A small circuit board shares out 24 V and signals in the back of a robot's column. It needs a carrier that also takes the pull of its leads.

- Board: 120 x 70 mm, with holes at ±55 and ±30 from its centre, which is the datum. It needs 8 mm of air behind it.
- Five leads, 4 to 8 mm thick, leave downward at x = -30, -3, 11, 25 and 39.
- The column's back is flat and can be tapped, but has an opening 210 wide, centred on x = 0, whose top edge lies at the datum's height. The leads go in there.
- The flat part of the back is 250 mm wide.
- Dry, dusty, some vibration. 120 a year.

The carrier has to bridge the opening, since its lower half hangs over it. Its fixing holes stand at ±115, where the threads clear the opening's edge by 7.5 mm, and the plate is 248 x 90.

Two-millimetre galvanised sheet is stiff enough for a board this light and needs no paint. Four 4.2 mm holes on the board's pattern take pressed-in M3 standoffs 10 mm long. That length counts from the back of the sheet, so 8 mm of air stay between plate and board.

Below, a tongue 97 wide reaches down to 66 mm under the datum. It hangs free in front of the opening, so a cable tie can loop behind it. Seven slots of 3 x 6 stand 7 mm either side of the leads, and neighbouring leads share a slot where they can. Each lead is tied between two slots, and a tug ends there and not at the board's plugs.

The whole outline is flat and laser-cut in one go. The tongue's lower edge needs a clip-on strip where leads bend over it.

The model, in CadQuery:

```python
"""Board plate."""

import cadquery as cq

CLEAR = {3: 3.4, 4: 4.5, 5: 5.5, 6: 6.6, 8: 9, 10: 11, 12: 13.5, 16: 18}


def grid(us, vs):
    return [(u, v) for u in us for v in vs]


def both(v, middle=0):
    return [middle - v, middle + v]


SHEET = 2
BOARD_PLATE = (248, 90)
BOARD_TERMINALS = {"io": -30, "low sensor": -3, "high sensor": 11, "valve": 25, "switch": 39}
BOARD_SCREWS = grid(both(55), both(30))
TIE_Y, TIE_EDGE, TIE_SLOT = -58, -66, (3, 6)  # each lead is tied to the plate between two slots
TIE_SLOTS = grid(sorted({x for u in BOARD_TERMINALS.values() for x in both(7, u)}), [TIE_Y])
TONGUE_ENDS = (TIE_SLOTS[0][0] - 7, TIE_SLOTS[-1][0] + 7)
BOARD_PLATE_HOLES = grid(both(115), both(30))


def make_board_plate():
    tongue = (
        cq.Workplane("XY")
        .box(TONGUE_ENDS[1] - TONGUE_ENDS[0], -TIE_EDGE, SHEET, centered=False)
        .translate((TONGUE_ENDS[0], TIE_EDGE, 0))
    )
    return (
        cq.Workplane("XY")
        .box(*BOARD_PLATE, SHEET, centered=(True, True, False))
        .edges("|Z")
        .fillet(4)
        .union(tongue)
        .faces(">Z")
        .workplane(origin=(0, 0, SHEET))
        .pushPoints(TIE_SLOTS)
        .rect(*TIE_SLOT)
        .cutThruAll()
        .pushPoints(BOARD_PLATE_HOLES)
        .hole(CLEAR[5])
        .pushPoints(BOARD_SCREWS)
        .hole(4.2)
    )


result = make_board_plate()
```
